Between a robot's tool flange and the bracket of a laser welding head goes the piece I'd like from you. The head must come back to the same place after removal.

Datum is the centre of the flange face, x toward the head, z up into the robot. The flange has a 50 mm pilot standing 5 mm proud of its 63 mm shoulder, four M6 threads 14 deep on a 40 mm circle at 45°, and a 6 mm dowel hole at x = 20. The bracket's flat top lies at z = −6 and starts at x = 23. It has 6.6 mm holes at x = 37 and 52, y = ±18, and dowel places for 6 mm pins at x = 32 and 54; its screws come from below.

The tool may load the joint with 21.8 N m. Welding fumes, washdown. One per robot, 300 a year.

Two bolt patterns side by side call for a flat plate: 6061-T6, milled, tumbled and nickel plated against fumes and water.

It is 94 × 64 mm and 10 mm thick. A 50 mm bore, 4 mm deep, fits over the flange's pilot and stops 1 mm short of the shoulder, so the plate seats on the flange face alone. Under the pilot 6 mm remain. Counted as 6 mm thick across the full width, less two screw holes, the section sees 21.8 N m / 305 mm³ = 72 MPa, well below the alloy's yield.

The flange screws' heads hang below the plate and end at x = 19, clear of the bracket. The bracket's four M6 threads use the full 10 mm. A reamed hole at x = 20 fixes the angle to the flange, and two more, 7 mm deep, locate the bracket. The far end is rounded with R 30.

The model, in FreeCAD:

```python
"""Head adapter."""

import math
import FreeCAD as App
import Part
from FreeCAD import Vector


def polar(radius, angle, centre=(0, 0)):
    return (centre[0] + radius * math.cos(math.radians(angle)), centre[1] + radius * math.sin(math.radians(angle)))


def circle_of(d, count, start=0):
    return [polar(d / 2, start + k * 360 / count) for k in range(count)]


def rect(u0, u1, v0, v1):
    return [(u0, v0), (u1, v0), (u1, v1), (u0, v1)]


ORIGIN = (0, 0)
LEAD = 0.5
CLEAR = {3: 3.4, 4: 4.5, 5: 5.5, 6: 6.6, 8: 9, 10: 11}
FLANGE_PILOT = 50
TOOL_SCREWS, TOOL_DOWEL = circle_of(40, 4, 45), polar(20, 90)
ADAPTER_TOP = 4
ADAPTER_BOTTOM = -6
UPRIGHT = (61, 79)
LEG_DOWELS = [(32, 0), (54, 0)]
LEG_SCREWS = rect(37, 52, -18, 18)
BRACKET_HALF = 32
ADAPTER_PLAN = [(-33, -BRACKET_HALF, 30), (UPRIGHT[0], -BRACKET_HALF, 1), (UPRIGHT[0], BRACKET_HALF, 1), (-33, BRACKET_HALF, 30)]
# name, kind, mouth, end, d, spots
ADAPTER_HOLES = [
    ("flange pilot", "bore", ADAPTER_TOP, 0, FLANGE_PILOT, [ORIGIN]),
    ("tool screws", "drill", 0, ADAPTER_BOTTOM, CLEAR[6], TOOL_SCREWS),
    ("tool dowel", "ream", 0, ADAPTER_BOTTOM - 1, 6, [TOOL_DOWEL[::-1]]),
    ("bracket screws", "tap through", ADAPTER_TOP, ADAPTER_BOTTOM, 6, LEG_SCREWS),
    ("bracket dowels", "ream", ADAPTER_BOTTOM, ADAPTER_BOTTOM + 7, 6, LEG_DOWELS),
]


def outline(corners, level):
    """A rectangle whose corners are rounded by their own third number."""
    points = [Vector(u, v, level) for u, v, r in corners]
    bends = []
    for k, p in enumerate(points):
        r = corners[k][2]
        before = (p - points[k - 1]).normalize()
        after = (points[(k + 1) % len(points)] - p).normalize()
        middle = p + (after - before).normalize() * (r * (math.sqrt(2) - 1))
        bends.append((p - before * r, middle, p + after * r))
    edges = []
    for bend, following in zip(bends, bends[1:] + bends[:1]):
        edges.append(Part.Arc(*bend).toShape())
        edges.append(Part.LineSegment(bend[-1], following[0]).toShape())
    return Part.Face(Part.Wire(edges))


def drill(body, holes):
    for name, kind, mouth, end, d, spots in holes:
        for u, v in spots:
            if kind == "bore":
                # bored from above, with a lead-in chamfer at the mouth
                tool = Part.makeCylinder(d / 2, mouth - LEAD - end, Vector(u, v, end))
                tool = tool.fuse(Part.makeCone(d / 2, d / 2 + LEAD, LEAD, Vector(u, v, mouth - LEAD)))
            else:
                tool = Part.makeCylinder(d / 2, abs(end - mouth), Vector(u, v, min(mouth, end)))
            body = body.cut(tool)
    return body


plate = outline(ADAPTER_PLAN, ADAPTER_BOTTOM).extrude(Vector(0, 0, ADAPTER_TOP - ADAPTER_BOTTOM))

result = drill(plate, ADAPTER_HOLES).removeSplitter()
Part.show(result)
```
